A bench balance of 7.4 kg stands on three feet. This is the single front one, which is not adjusted; the user levels the balance with the two rear feet.

- Fit the base's M4 threaded hole, which is 6.7 mm long and open at the top. The face round it is 10.5 mm across and must sit 7 mm above the bench.
- Stay clear of a sliding door link that passes over the hole, with its underside 14.5 mm above the bench.
- Carry the whole balance, 73 N, when it is set down on this foot first.
- Let the balance lean by up to 0.5° front to back and 1.7° sideways during levelling.
- Withstand wiping with water and 70% ethanol.
- Quantity: 3,000 a year.

Turned from 303 stainless bar in one piece, the foot is a 10 mm round head with an M4 thread on top. The head is 7 mm high, which sets the height of the base directly, so nothing needs adjusting here.

Its lower edge is rounded at 4.5 mm and leaves a flat only 1 mm across. The foot can therefore roll slightly as the rear feet tilt the balance.

A relief 3 mm in diameter and 1.5 mm long lies below the thread's root, so the shoulder seats fully on the base. The load passes through this shoulder and not the thread: 73 N / 66 mm² = 1.1 MPa. The end stands 13.7 mm above the bench and stays 0.8 mm below the sliding link.

The part in build123d (millimetres):

```python
"""Front foot."""

from build123d import *

M4 = 4
FOOT_SEAT = 7
FOOT_PROFILE = [(0, 0), (5, 0, 4.5), (5, FOOT_SEAT), (1.5, FOOT_SEAT), (1.5, 8.5), (M4 / 2, 8.5), (M4 / 2, 13.2), (1.5, 13.7), (0, 13.7)]
ADD = Mode.ADD


def outline(corners, inset=0):
    """A sketch through corners (u, v) or (u, v, radius)."""
    with BuildSketch() as sketch:
        with BuildLine():
            Polyline(*[c[:2] for c in corners], close=True)
        make_face()
        for u, v, r in (c for c in corners if len(c) == 3 and c[2]):
            fillet(sketch.vertices().sort_by_distance((u, v, 0))[0], r)
        if inset:
            offset(amount=-inset, kind=Kind.INTERSECTION)
    return sketch.sketch


def turned(profile, mode=ADD):
    """Revolves corners (r, z) about z."""
    revolve((Plane.XZ * outline(profile)).faces(), Axis.Z, mode=mode)


profile = FOOT_PROFILE

with BuildPart() as piece:
    turned(profile)

result = piece.part
```
